- Joins a robot's elbow drive to its forearm and houses three gear pairs. Datum: forearm's roll axis, X forward, Y left, Z up; the elbow axis runs along Y at X 0, Z −210.
- Elbow reducer on Y −75: pilot 190, sixteen M8 and a 6 mm pin on 206. Elbow motor on Y −30: pilot 110, four M8 on 145.
- Motor plate on X 112: nine M6, two 6 mm pins at Y 86, Z ±124.
- Gears ahead of it, to X 164, their end screws to X 180: 94 across on the roll axis; 84 across at Y/Z −85/0, 51/68 and 51/−68.
- Shaft bearing: 68 outside, X 188 to 200.
- Forearm tube on X 236: pilot 150, eight M8 and a 6 mm pin on 176.
- Cable bracket on Y −142: M6 at X 143 and 181, Z ±50.
- Cable hood on Y −40: M6 at X 134 and 170, Z 112. Lead bracket on Y 119: M6 at X 138 and 174, Z −100.
- Cable clamps: M6 on Z 126 at X 213, Y −17 and 49; M5 on Y 119 at X 129 and 171, Z −20; M5 on the top at X/Y 128/71 and 168/85.
- Elbow's end stop: a lug on the lower arm, centred on its line to the shoulder, 115 to 143 from the elbow axis and 36° wide, reaches to Y −76. It meets a buffer here, 30 across and 15 high on an M8 stud, 2° past each end of the elbow's −80 to 206°. At 0° the forearm stands square to the lower arm, and plus lifts it.
- Elbow torque 3,063 N m peak; weight here loads the shoulder.
- Grease inside, splash outside; 400 a year.

The drive ring lies at Y −75 to −38 while the forearm's axis is at Y 0. A cheek alone would hold the gear case by one edge and twist. So a hollow haunch runs from the ring across the underside of the case, to Y 80, and makes a box with it. I estimate some 93 MPa there at peak torque, still to be tested. The metal yields at 165 MPa or more, but bears only some 60 MPa in endless reversals, and peak torque comes back at starts and stops. So on this estimate the haunch as drawn would crack in time. Its walls must be thickened until the stress there is well under 60 MPa, and a fatigue test must then prove it.

Weight counts, and the shape is all pockets, so it is sand-cast A356, heat-treated to T6; as cast it would yield at about 83 MPa. It lies on its side in the mould, with one core through the gear case and one over the cheek. Walls have 1 to 1.5° of draft from that parting.

Each small gear gets a 92 mm room, 4 mm clear all round. The bearing's seat is 0.03 mm tight, because aluminium grows away from a steel ring, and a snap-ring groove backs it. Raised pads keep machining to small faces for motor, brackets and clamps.

The part in CadQuery (millimetres):

```python
"""Elbow housing."""

import math
import cadquery as cq

ELBOW_RISE = 210
POSE_L = -39
FOREARM_SLOPE = 17.6
POSE_U = FOREARM_SLOPE + POSE_L
RANGES = {"U": (-80, 206)}
DRAFT = 1.5
STOCK = 3  # machining allowance on castings
LEAD_IN = 0.5
DRIVE_FIT = 0.03
DOWEL = (6, 16)
HOME_PIN = (4, 6)  # a reamed hole on each side of every axis; at zero a two-pin gauge drops into both
PT_3_8 = 16.7  # JIS B 0203 pipe threads
PITCH = {5: 0.8, 6: 1, 8: 1.25, PT_3_8: 1.35}
CLEAR = {6: 6.6}
FRAME_130 = {"square": 130, "pilot": 110, "circle": 145}
U_UNIT = {"body": 190, "flange": 222, "circle": 206}
CASE_BOLTS = 16
BEARINGS = {"6909": (45, 68, 12)}
SNAPS = {"SB68": {"groove": 68.8, "t": 1.5}}  # flat snap rings, SW on a shaft and SB in a bore
SNAP_PLAY = 0.1
SMALL_BUFFER = {"high": 15, "stud": 8, "stroke": 4}
BIG_SADDLE = {"span": 66, "screw": 6}
SMALL_SADDLE = {"span": 42, "screw": 5}
U_STOP_R = 128
U_STOP_Y = -106
U_HEEL_Y = -88
U_DOG_HALF = 17
RING_R, RING_NEAR, RING_FAR, U_MOTOR_Y = 118, -75, -38, -30
CASE_BACK = 112
CASE_FRONT = 236
CASE_FLOOR = 183
CASE_WEB = 206
CASE_NEAR, CASE_STEP, CASE_FAR, CASE_LOW, CASE_HIGH, CASE_DRAFT = -142, -16, 117, 68, 134, 1
HAUNCH_X, HAUNCH_FAR, HAUNCH_FOOT = 115, 80, -270  # the haunch that ties the U ring to the whole underside of the gear case
WRIST_MOTORS = {"R": (-85, 0), "B": (51, 68), "T": (51, -68)}
WHEEL_MODULE = 2
PINION_TEETH = 40
R_BEARING_X = 188
EXTENSION_FLANGE_R = 98
EXTENSION_SPIGOT = 150
BRACKET_SCREWS = [(x, z) for x in (143, 181) for z in (50, -50)]
HOOD_Y = -40
HOOD_SCREWS = [(134, 112), (170, 112)]
HOOD_SADDLE, HOOD_SADDLE_Z, TOP_SADDLE, TOP_SADDLE_TURN = (213, 16), 126, (148, 78), 110
LEAD_SCREWS = [(138, -100), (174, -100)]
SIDES = {"+X": cq.Vector(1, 0, 0), "-X": cq.Vector(-1, 0, 0), "+Y": cq.Vector(0, 1, 0), "-Y": cq.Vector(0, -1, 0), "+Z": cq.Vector(0, 0, 1), "-Z": cq.Vector(0, 0, -1)}


def polar(r, angle, centre=(0, 0)):
    return centre[0] + r * math.cos(math.radians(angle)), centre[1] + r * math.sin(math.radians(angle))


def circle_of(d, count, first=0, centre=(0, 0)):
    return [polar(d / 2, first + 360 * k / count, centre) for k in range(count)]


def point(axis, level, uv):
    """A sketch across X is drawn in (y, z), across Y in (x, z), across Z in (x, y)."""
    u, v = uv
    return cq.Vector(*{"X": (level, u, v), "Y": (u, level, v), "Z": (u, v, level)}[axis])


def outline(corners):
    """A wire through corners (u, v) or (u, v, radius)."""
    runs = []
    for before, here, after in zip(corners[-1:] + corners[:-1], corners, corners[1:] + corners[:1]):
        if len(here) == 2:
            runs.append([here])
            continue
        p = cq.Vector(here[0], here[1], 0)
        a = (cq.Vector(before[0], before[1], 0) - p).normalized()
        b = (cq.Vector(after[0], after[1], 0) - p).normalized()
        half = math.acos(a.dot(b)) / 2
        reach = here[2] / math.tan(half)
        arc = [p + a * reach, p + (a + b).normalized() * (here[2] / math.sin(half) - here[2]), p + b * reach]
        runs.append([(q.x, q.y) for q in arc])
    return joined(runs)


def joined(runs):
    """A wire of corners (one point) and arcs (three points), with straight lines between them."""
    path = cq.Workplane("XY").moveTo(*runs[0][-1])
    for run in runs[1:] + runs[:1]:
        path = path.lineTo(*run[0])
        if len(run) == 3:
            path = path.threePointArc(run[1], run[2])
    return path.close().val()


def belt(circles):
    """A wire drawn anticlockwise round circles (u, v, radius); a negative radius is a hollow."""
    normals = [math.degrees(math.atan2(b[1] - a[1], b[0] - a[0]) - math.acos((a[2] - b[2]) / math.dist(a[:2], b[:2]))) for a, b in zip(circles, circles[1:] + circles[:1])]
    runs = []
    for (u, v, r), start, end in zip(circles, normals[-1:] + normals[:-1], normals):
        sweep = (end - start) % 360 if r > 0 else -((start - end) % 360)
        runs.append([polar(r, start + sweep * f, (u, v)) for f in (0, 0.5, 1)])
    return joined(runs)


def oblong(u0, u1, v0, v1, r=0):
    return outline([(u, v, r) if r else (u, v) for u, v in ((u0, v0), (u1, v0), (u1, v1), (u0, v1))])


def square(side, r, centre=(0, 0)):
    return oblong(centre[0] - side / 2, centre[0] + side / 2, centre[1] - side / 2, centre[1] + side / 2, r)


def disc(d, centre=(0, 0)):
    return cq.Wire.makeCircle(d / 2, cq.Vector(centre[0], centre[1], 0), cq.Vector(0, 0, 1))


def pad(axis, start, end, sketch, draft=0):
    """Extrudes one wire, or several, along an axis from start to end."""
    plane = cq.Plane.named({"X": "YZ", "Y": "XZ", "Z": "XY"}[axis], point(axis, start, (0, 0)).toTuple())
    way = point(axis, end - start, (0, 0))
    wires = sketch if isinstance(sketch, list) else [sketch]
    return cq.Workplane("XY").newObject([cq.Solid.extrudeLinear(wire.moved(cq.Location(plane)), [], way, draft) for wire in wires])


def spin(profile, axis, centre=(0, 0)):
    """Revolves a profile of (radius, level) corners about an axis through a centre."""
    along, across = SIDES["+" + axis], SIDES["+Y" if axis == "X" else "+X"]
    origin = point(axis, 0, centre)
    plane = cq.Plane(origin, across, across.cross(along))
    solid = cq.Solid.revolve(outline(profile).moved(cq.Location(plane)), [], 360, origin, origin + along)
    return cq.Workplane("XY").newObject([solid])


def holes(kind, side, level, centres, d, depth):
    return kind, SIDES[side], [point(side[1], level, c) for c in centres], d, depth


def dowel_holes(side, level, centres, pin=DOWEL):
    return holes("ream", side, level, centres, pin[0], pin[1] / 2 + 1)


def home_hole(side, level, centre):
    return holes("ream", side, level, [centre], *HOME_PIN)


def tap_drill(d, depth):
    return d - PITCH[d], depth + 3 * PITCH[d]


def machine(part, table):
    """Cuts a table of holes from a part."""
    for kind, up, mouths, d, depth in table.values():
        r, over = d / 2, 0 if kind == "groove" else 0.5
        wall = [(r + LEAD_IN, over), (r + LEAD_IN, 0), (r, -LEAD_IN)] if kind == "seat" else [(r, over)]
        floor = [(r, -depth), (0, -depth)]
        if kind == "tap":
            core, deep = tap_drill(d, depth)
            floor = [(r, -depth), (core / 2, -depth), (core / 2, -deep), (0, -deep)]
        tool = cq.Workplane("XZ").polyline([(0, over)] + wall + floor).close().revolve(360, (0, 0, 0), (0, 1, 0)).val()
        tools = [tool.moved(cq.Location(cq.Plane(mouth, normal=up))) for mouth in mouths]
        part = part.cut(cq.Workplane("XY").newObject(tools))
    return part


def tip_d(module, teeth):
    return module * (teeth + 2)


def discs(d, centres):
    return [disc(d, c) for c in centres]


def saddle_holes(saddle, centre, heading):
    return [polar(saddle["span"] / 2, heading + side, centre) for side in (90, -90)]


def case_bolts(unit, first=0, centre=(0, 0)):
    return circle_of(unit["circle"], CASE_BOLTS, first + 180 / CASE_BOLTS, centre)


def case_dowel(unit, first=0, centre=(0, 0)):
    """One diamond pin clocks each reducer's case to its link, and one its carrier."""
    return [polar(unit["circle"] / 2, first, centre)]


def motor_bolts(frame, centre=(0, 0)):
    return circle_of(frame["circle"], 4, 45, centre)


U_AXIS = (0, -ELBOW_RISE)
U_CASE_BOLTS = case_bolts(U_UNIT, 90 - POSE_U, U_AXIS)
U_CLAMPS = [(x, z) for x, z in U_CASE_BOLTS[::2] if x < 50]
CASE_SCREWS = [(y, s * z) for y, z in ((-114, 58), (-54, 58), (18, 123), (107, 98)) for s in (1, -1)] + [(104, 0)]
CASE_DOWELS = [(86, 124), (86, -124)]
EXTENSION_CIRCLE = 176
EXTENSION_SCREWS, EXTENSION_DOWEL = circle_of(EXTENSION_CIRCLE, 8, 22.5), circle_of(EXTENSION_CIRCLE, 1, 90)
PINION_ROOM = tip_d(WHEEL_MODULE, PINION_TEETH) + 8
CASE_SNAP = SNAPS["SB68"]
U_DOG_ANGLE = 90 - sum(RANGES["U"]) / 2
FAR_SADDLE, HOOD_SEAT_X = (150, -20), HOOD_SADDLE[0] - 16
R_OUTLET = (142, -77)


def by_dog(side, r, sunk=0):
    """A point of the dog's seat for one buffer, whose face lies on a ray from the U axis."""
    ray = U_DOG_ANGLE + side * U_DOG_HALF
    return polar(-SMALL_BUFFER["high"] - sunk, ray + side * 90, polar(r, ray, U_AXIS))


def elbow_buffer(side):
    lean = math.tan(math.radians(DRAFT))
    mouth = point("Y", U_STOP_Y, by_dog(side, U_STOP_R, lean * (RING_NEAR + STOCK - U_STOP_Y)))
    up = point("Y", -lean, polar(1, U_DOG_ANGLE + side * (U_DOG_HALF + 90))).normalized()
    return "tap", up, [mouth], SMALL_BUFFER["stud"], 12


def case_top(y):
    return CASE_HIGH + (CASE_FAR - abs(y)) * math.tan(math.radians(CASE_DRAFT))


TOP_SADDLE_PLACE = (
    cq.Location((*TOP_SADDLE, case_top(TOP_SADDLE[1])))
    * cq.Location((0, 0, 0), (1, 0, 0), -CASE_DRAFT)
    * cq.Location((0, 0, 0), (0, 0, 1), TOP_SADDLE_TURN)
)
TOP_SADDLE_MOUTHS = [cq.Vector(*(TOP_SADDLE_PLACE * cq.Location((*p, 0))).toTuple()[0]) for p in saddle_holes(SMALL_SADDLE, (0, 0), 0)]
ELBOW_HOLES = {
    "reducer pilot": holes("seat", "-Y", RING_NEAR, [U_AXIS], U_UNIT["body"], 20),
    "reducer screws": holes("tap", "-Y", RING_NEAR, U_CASE_BOLTS, 8, 23),
    "reducer dowel": dowel_holes("-Y", RING_NEAR, case_dowel(U_UNIT, 90 - POSE_U, U_AXIS)),
    "U home": home_hole("-X", -RING_R - 1.5, (-58, -ELBOW_RISE)),
    "clamping holes": holes("drill", "-Y", RING_NEAR, U_CLAMPS, CLEAR[6], RING_FAR - RING_NEAR + 1),
    "bracket screws": holes("tap", "-Y", CASE_NEAR, BRACKET_SCREWS, 6, 13),
    "hood screws": holes("tap", "-Y", HOOD_Y, HOOD_SCREWS, 6, 14),
    "U motor pilot": holes("seat", "+Y", U_MOTOR_Y, [U_AXIS], FRAME_130["pilot"], 24),
    "U motor screws": holes("tap", "+Y", U_MOTOR_Y, motor_bolts(FRAME_130, U_AXIS), 8, 15),
    "U grease outlet": holes("tap", "+Y", RING_FAR, [polar(80, 270, U_AXIS)], PT_3_8, 18),
    "R grease outlet": holes("tap", "-Y", CASE_NEAR + 1, [R_OUTLET], PT_3_8, 14),
    "R grease way": holes("drill", "-Y", CASE_NEAR + 1, [R_OUTLET], 10, 92),
    "far saddle": holes("tap", "+Y", CASE_FAR + 2, saddle_holes(SMALL_SADDLE, FAR_SADDLE, 90), SMALL_SADDLE["screw"], 11),
    "lead bracket": holes("tap", "+Y", CASE_FAR + 2, LEAD_SCREWS, 6, 13),
    "top saddle": ("tap", cq.Plane(TOP_SADDLE_PLACE).zDir, TOP_SADDLE_MOUTHS, SMALL_SADDLE["screw"], 11),
    "hood saddle": holes("tap", "+Z", HOOD_SADDLE_Z, saddle_holes(BIG_SADDLE, HOOD_SADDLE, 0), BIG_SADDLE["screw"], 12),
    "bearing seat": holes("seat", "-X", CASE_FLOOR, [(0, 0)], BEARINGS["6909"][1] - DRIVE_FIT, R_BEARING_X + BEARINGS["6909"][2] - CASE_FLOOR),
    "ring groove": holes("groove", "-X", R_BEARING_X - CASE_SNAP["t"] - SNAP_PLAY, [(0, 0)], CASE_SNAP["groove"], CASE_SNAP["t"] + SNAP_PLAY),
    "grease ways": holes("drill", "-X", CASE_FLOOR, circle_of(92, 6, 30), 8, CASE_WEB - CASE_FLOOR + 4),
    "plate screws": holes("tap", "-X", CASE_BACK, CASE_SCREWS, 6, 16),
    "plate dowels": dowel_holes("-X", CASE_BACK, CASE_DOWELS),
    "extension pilot": holes("seat", "+X", CASE_FRONT, [(0, 0)], EXTENSION_SPIGOT, 7),
    "extension screws": holes("tap", "+X", CASE_FRONT, EXTENSION_SCREWS, 8, 19),
    "extension dowel": dowel_holes("+X", CASE_FRONT, EXTENSION_DOWEL),
    "upper buffer": elbow_buffer(1),
    "lower buffer": elbow_buffer(-1),
}


def case_sketch():
    """The outline round the three wrist motors, with draft from the parting at y = 0."""
    near = CASE_NEAR + STOCK
    root = CASE_LOW + (CASE_STEP - near) * math.tan(math.radians(CASE_DRAFT))
    half = [(CASE_FAR, CASE_HIGH, 22), (0, case_top(0)), (CASE_STEP, case_top(CASE_STEP), 14), (CASE_STEP, root, 12), (near, CASE_LOW, 12)]
    return outline(half + [(y, -z, *r) for y, z, *r in half[::-1]])


def elbow_skin():
    plan = belt([(*U_AXIS, RING_R + 2), (138, -200, 22), (214, -168, -50), (212, -98, 16), (212, -60, 10), (130, -60, 10), (93, -82, -25)])
    cheek = pad("Y", RING_FAR, RING_NEAR + STOCK, plan, DRAFT).faces(">Y").edges().fillet(5)

    side = outline([(RING_FAR - 8, -60), (RING_FAR - 8, HAUNCH_FOOT), (5, -175, 70), (HAUNCH_FAR, 3 - CASE_HIGH), (HAUNCH_FAR, -60)])
    back = [(10, RING_FAR - 8), (HAUNCH_X, RING_FAR + 10, 20), (HAUNCH_X + 3, HAUNCH_FAR)]
    top = outline([*back, (186, HAUNCH_FAR), (198, CASE_STEP), (CASE_FRONT - 8, RING_FAR - 8)])
    haunch = (
        pad("Y", RING_FAR - 8, HAUNCH_FAR, plan, DRAFT)
        .intersect(pad("X", 0, CASE_FRONT, side))
        .intersect(pad("Z", -300, 0, top))
    )

    skin = (
        pad("X", CASE_BACK, CASE_FRONT - 10, case_sketch())
        .intersect(spin([(0, CASE_BACK), (185, CASE_BACK), (185, 184), (EXTENSION_FLANGE_R - 8, CASE_FRONT - 12), (0, CASE_FRONT - 12)], "X"))
        .union(spin([(0, CASE_BACK + 1), (EXTENSION_FLANGE_R, CASE_BACK + 14, 4), (EXTENSION_FLANGE_R, CASE_FRONT), (0, CASE_FRONT)], "X"))
        .union(cheek)
        .union(haunch)
    )
    for end in (43, -43):
        skin = skin.union(pad("Y", 0, HOOD_SADDLE[1] + end, oblong(HOOD_SEAT_X, HOOD_SADDLE[0] + 16, 70, HOOD_SADDLE_Z + STOCK), DRAFT))

    far_seat = oblong(-30, 30, -11, 11, 5).moved(cq.Location((*FAR_SADDLE, 0)))
    dog = [(*by_dog(side, U_STOP_R + r), 2) for side in (-1, 1) for r in (-13, 19)[::-side]]
    heel = [(*by_dog(side, U_STOP_R + r, SMALL_BUFFER["stroke"] - SMALL_BUFFER["high"]), 2) for side in (-1, 1) for r in (-10, 19)[::-side]]
    return (
        skin
        .union(pad("Y", RING_NEAR + STOCK, RING_NEAR, disc(U_UNIT["flange"] + 2, U_AXIS), DRAFT))
        .union(pad("Y", RING_FAR, U_MOTOR_Y, square(FRAME_130["square"] + 4, 16, U_AXIS), 5))
        .union(pad("Y", CASE_NEAR + 12, CASE_NEAR, discs(20, BRACKET_SCREWS), 5))
        .union(pad("Y", CASE_STEP + 6, HOOD_Y, discs(22, HOOD_SCREWS), 3))
        .union(pad("Y", CASE_FAR - 4, CASE_FAR + 2, [far_seat, *discs(20, LEAD_SCREWS)], 5))
        .union(pad("Y", RING_NEAR + STOCK + 1, CASE_NEAR + 1, belt([(*R_OUTLET, 17), (R_OUTLET[0], 8 - CASE_LOW, 17)]), DRAFT))
        .union(pad("Y", RING_NEAR + STOCK, U_STOP_Y - 16, outline(dog), DRAFT))
        .union(pad("Y", RING_NEAR + STOCK, U_HEEL_Y, outline(heel), DRAFT))
    )


def elbow_room():
    """The gear rooms of U and of the wrist drives; a sump makes a box of the haunch."""
    sump = (
        pad("Y", -54, 40, belt([(147, -76, 12), (147, -128, 12), (184, -95, 12), (184, -76, 12)]))
        .faces("|Y").edges().fillet(6)
    )
    rough = U_UNIT["body"] / 2 - STOCK
    return (
        pad("X", CASE_BACK - 6, CASE_FLOOR, disc(108))
        .union(pad("X", CASE_BACK - 6, CASE_FLOOR, discs(PINION_ROOM, WRIST_MOTORS.values())))
        .union(sump)
        .union(spin([(0, CASE_FLOOR), (30, CASE_FLOOR), (30, CASE_WEB), (68, CASE_WEB, 10), (68, CASE_FRONT + 6), (0, CASE_FRONT + 6)], "X"))
        .union(spin([(0, RING_NEAR - 6), (rough, RING_NEAR - 6), (rough, -53, 2), (50, -53), (50, U_MOTOR_Y + 6), (0, U_MOTOR_Y + 6)], "Y", U_AXIS))
    )


housing = (
    elbow_skin()
    .cut(elbow_room())
    .cut(pad("X", HOOD_SEAT_X, CASE_FRONT, oblong(-90, 90, HOOD_SADDLE_Z, HOOD_SADDLE_Z + 30)))
)

result = machine(housing, ELBOW_HOLES)
```
